The passenger's shoe stands on this sleeve, which also serves as the spring that holds a folding motorcycle footrest open or shut. It fits a steel channel 20 mm wide and 31 mm high, with 4.5 mm outer radii along one side, and sits between two flat plates 123 mm apart, 39 mm wide, reaching 35 mm above and 25.5 mm below the channel's centreline; one plate should be pushed with 150 to 250 N at rest, and comes 4.3 mm closer in each swing. The shoe brings 650 N and must not touch the plates, a steel guard rod allows 22 mm to one side of the centreline, and 50,000 a year must keep their push from -10 to 40 °C, in rain and silicone grease.

Rubber can be both tread and spring. I choose a weatherproofed NR/SBR blend of 65 Shore A, compression moulded round a bar that forms the bore.

The free length is 127.5 mm, so it sits squeezed by 4.5 mm. At an estimated 43 N/mm that is about 190 N. A squeeze of 1 or 2 mm could vanish through moulding scatter, cold and set. The bore is 0.2 mm larger than the channel, so the sleeve slides and its push reaches the plate, while the flats stop it turning.

The tread is 40 mm wide and 41 mm up, 6 mm above the plates. Eleven grooves, 4 mm wide at 9.5 mm pitch, leave ten ribs between them; they run over the top and down both sides, so water drains off.

At each end a collar 10.5 mm long and 39 mm wide gives the plates a broad face. Between the collars the body narrows to 32 mm.

CAD program (CadQuery, mm):

```python
"""Pad."""

import cadquery as cq

clevis_gap = 32
sheet_t, core_r = 2.5, 2
side_play = 1  # the channel, here called the core, is this much lower than the gap of the clevis it swings in
core_h = clevis_gap - side_play
core_w = 20  # depth of the channel
pad_room = 123
pad_squeeze = 4.5  # drawn free, longer than its room by more than moulding scatter, cold and set take away
bore_play = 0.2  # the pad slides on the core, so that all its spring reaches the detent plate
tread_w, tread_bottom, tread_top, tread_r = 40, 20, 41, 9
groove_count, groove_pitch, groove_w = 11, 9.5, 4
groove_end, groove_floor, groove_r = 22.5, 33.5, 5
body_w, body_top, body_bottom, body_top_r, body_bottom_r, waist_w = 32, 18, 21.5, 4, 11, 28
collar_w, collar_l, collar_bottom, collar_r = 39, 10.5, 25.5, 15
pad_edge = 3
pad_length = pad_room + pad_squeeze


def outline(width, top, bottom, top_r, bottom_r):
    """A section of the peg: a rectangle from bottom to top, with two sizes of round corner."""
    section = cq.Sketch().push([(0, (top + bottom) / 2)]).rect(width, top - bottom).reset()
    for row, radius in ((">Y", top_r), ("<Y", bottom_r)):
        if radius:
            section = section.vertices(row).fillet(radius).reset()
    return section


def core_outline(grow):
    """The outside of the channel, grown all round; its web is toward -x of the sketch."""
    return (
        cq.Sketch()
        .rect(core_w + 2 * grow, core_h + 2 * grow)
        .vertices("<X")
        .fillet(core_r + sheet_t + grow)
        .reset()
    )


def bar(section, length):
    """A section drawn out along X, centred on the origin."""
    return cq.Workplane("YZ", origin=(-length / 2, 0, 0)).placeSketch(section).extrude(length)


pad = (
    bar(outline(tread_w, tread_top, tread_bottom, tread_r, 0), pad_length)
    .faces("<X or >X")
    .edges("not <Z")
    .fillet(pad_edge)
)

groove = bar(outline(2 * tread_w, 2 * tread_top, groove_end, 0, 0), groove_w).cut(
    bar(outline(body_w, groove_floor, groove_end, groove_r, 0), groove_w)
)
for i in range(groove_count):
    pad = pad.cut(groove.translate(((i - (groove_count - 1) / 2) * groove_pitch, 0, 0)))

collar = (
    cq.Workplane("YZ", origin=(pad_length / 2 - collar_l, 0, 0))
    .placeSketch(outline(collar_w, tread_bottom, -collar_bottom, 0, collar_r))
    .extrude(collar_l)
    .faces("<X or >X")
    .edges("not >Z")
    .fillet(pad_edge)
)
pad = pad.union(collar).union(collar.mirror("YZ"))

body_length = pad_length - 2 * collar_l
body = bar(outline(body_w, body_top, -body_bottom, body_top_r, body_bottom_r), body_length).union(
    bar(outline(waist_w, tread_bottom, 0, 0, 0), body_length)
)
pad = pad.union(body).cut(bar(core_outline(bore_play / 2), pad_length))

result = pad
```
